Four of these tie the rear cover of a service robot, with its display, to the plates of the frame.

Datum: the line where the cover's seat plane meets the top of the frame plate.
- Seat plane: leans 2 degrees forward at the top.
- Cover boss: 7.6 mm across, square to that plane, its axis 28 mm above the plate. It takes a 4.2 mm thread-forming screw driven from the front.
- Frame thread: M4, 15 mm ahead of the datum, in line with the boss.
- The cover is a large moulding and may be 0.6 mm out at the boss, up, down or sideways.
- Load: 50 N forward at the boss, when someone pushes the robot's back.

Indoors, hidden behind the cover. 6,000 a year.

The load is small but acts 28 mm above the plate, so bending of the sheet sets the thickness. The lever to the middle of the foot's sheet is 27 mm, which gives 1,350 N mm. The weakest section is the foot at its screw hole: 16 − 4.5 = 11.5 mm of 2 mm sheet. That is 176 MPa against a yield of 235 MPa for steel S235.

One strip, laser cut, bent and zinc plated, does the job. The upright leg leans 2 degrees over the foot, so the boss seats flat on it instead of on one edge. It is 37 mm high, 9 mm above the boss's axis. The foot is 24 mm long.

The upper hole is 5.5 mm for a 4.2 mm screw. The cover can float 0.65 mm each way before it is tightened, which covers the moulding's error. The foot's hole is 4.5 mm for M4.

The model, in CadQuery:

```python
"""Rear bracket."""

import math
import cadquery as cq


def tan(angle):
    return math.tan(math.radians(angle))


CLEAR = {2.5: 2.9, 3: 3.4, 4: 4.5, 5: 5.5, 6: 6.6}  # ISO 273 medium
FLOAT_D = 5.5  # the screws of the large covers float 0.65 each way, for shrinkage and warmth
HOUSING_LEAN = 2
ANGLE_T = 2
ANGLE_LEG = 24
ANGLE_W = 16
ANGLE_HOLE = 15
REAR_RISE = 28

lean = HOUSING_LEAN
rise = REAR_RISE
hole = FLOAT_D

height = rise + ANGLE_LEG - ANGLE_HOLE
across = ANGLE_T * math.cos(math.radians(lean))
down = ANGLE_T * math.sin(math.radians(lean))
inner = (ANGLE_T * tan(lean) + ANGLE_T / math.cos(math.radians(lean)), ANGLE_T)

# Sheet bent about y with an inner radius of one thickness
bracket = (
    cq.Workplane("XZ")
    .polyline([
        (height * tan(lean), height),
        (0, 0),
        (ANGLE_LEG, 0),
        (ANGLE_LEG, ANGLE_T),
        inner,
        (height * tan(lean) + across, height - down),
    ])
    .close()
    .extrude(ANGLE_W / 2, both=True)
    .edges(cq.selectors.NearestToPointSelector((0, 0, 0)))
    .fillet(2 * ANGLE_T)
    .edges(cq.selectors.NearestToPointSelector((inner[0], 0, inner[1])))
    .fillet(ANGLE_T)
)

foot_hole = cq.Workplane("XY").center(ANGLE_HOLE, 0).circle(CLEAR[4] / 2).extrude(ANGLE_T)

wall = cq.Plane(origin=(rise * tan(lean), 0, rise), xDir=(0, 1, 0), normal=(-1, 0, tan(lean)))
wall_hole = cq.Workplane(wall).circle(hole / 2).extrude(-(ANGLE_T + 1))

result = bracket.cut(foot_hole).cut(wall_hole)
```
